Under the nose of a pool cleaner a stainless ring, 54 mm outside, 48.1 mm bore and 14 mm wide, rolls over coves and steps, and something light must carry it on two ball bearings. These are 16 x 5 mm, with outer faces 17 mm apart, on a sleeve held in an arm that is 19.4 mm wide inside and 18 mm at the axle. The ring must stay on in chlorinated water when the dry cleaner is set down on it with 28 N, and weight this far forward upsets the balance; the run is 6,000 a year.

Low weight asks for a disc wheel, not a solid bush. A boss 21 mm across holds the bearings, a 2.4 mm web spans outward, and a 2 mm rim carries the ring.

The rim is thin for a second reason. The ring snaps over a barb at 49 mm diameter, so the rim must give 0.45 mm at a radius of 24 mm, about 2%, which acetal stands. A flange 50.4 mm across stops the ring on the other side, with about 0.1 mm of play between them.

The web sits at mid-width, so the load runs straight from ring to bearings. The whole hub is 17 mm wide and clears the arm by 0.5 mm a side at the axle. It is injection moulded from both faces, with two side slides round the outside: the ring's seat is a groove between barb and flange, and the barb's back is too square to be stripped from a plain cavity. Then its two bearing seats are bored to 15.94 mm for a press fit.

CAD program (build123d, mm):

```python
"""Steel wheel hub. A light disc wheel; the steel ring snaps on between its flange and its barb."""

from build123d import *

BEARING_D = 16
BEARING_W = 5
HUB_D = 22
HUB_L = 17
HUB_FLANGE_T = 1.5
HUB_BARB, HUB_SEAT_D, HUB_SEAT_L, HUB_BORE = 0.4, BEARING_D - 0.06, BEARING_W + 0.1, 14.2
STEEL_HUB_D = 48


def outline(points, plane=Plane.XY):
    """A polygon; a third number rounds that corner."""
    corners = [p[:2] for p in points]
    if sum(a[0] * b[1] - a[1] * b[0] for a, b in zip(corners, corners[1:] + corners[:1])) < 0:
        corners.reverse()
    with BuildSketch(plane) as sketch:
        Polygon(*corners, align=None)
        for x, y, radius in (p for p in points if len(p) == 3):
            fillet(sketch.vertices().sort_by_distance((x, y, 0))[0], radius)
    return sketch.sketch


def section(points, at=(0, 0)):
    """The half section (radius, z) of a round form on the upright axis at that place."""
    return outline(points, Plane((*at, 0), x_dir=(1, 0, 0), z_dir=(0, -1, 0)))


def bearing_seats(seat_d):
    """The corners of a hub's bore, from the flange's end down."""
    seat, lead = seat_d / 2, HUB_SEAT_D / 2 + 0.3
    return [(lead, HUB_L), (seat, HUB_L - lead + seat), (seat, HUB_L - HUB_SEAT_L), (HUB_BORE / 2, HUB_L - HUB_SEAT_L),
            (HUB_BORE / 2, HUB_SEAT_L), (seat, HUB_SEAT_L), (seat, lead - seat), (lead, 0)]


seat_d = HUB_SEAT_D

r, boss_r, flange, low, high = STEEL_HUB_D / 2, HUB_D / 2 - 0.5, HUB_L - HUB_FLANGE_T, 0.3, HUB_L - 0.3
web = (HUB_L / 2 - 1.2, HUB_L / 2 + 1.2)
with BuildPart() as hub:
    revolve(section([(boss_r, 0), (boss_r + 0.2, web[0], 1), (r - 2.2, web[0], 1), (r - 2, low), (r - 0.3, low), (r + HUB_BARB + 0.1, 1.2), (r + HUB_BARB + 0.1, HUB_FLANGE_T - 0.1),
                     (r, HUB_FLANGE_T - 0.05), (r, flange), (r + 1.2, flange + 0.1), (r + 1.2, high), (r - 2, high), (r - 2.2, web[1], 1), (boss_r + 0.2, web[1], 1), (boss_r, HUB_L),
                     *bearing_seats(seat_d)]), Axis.Z)

result = hub.part
```
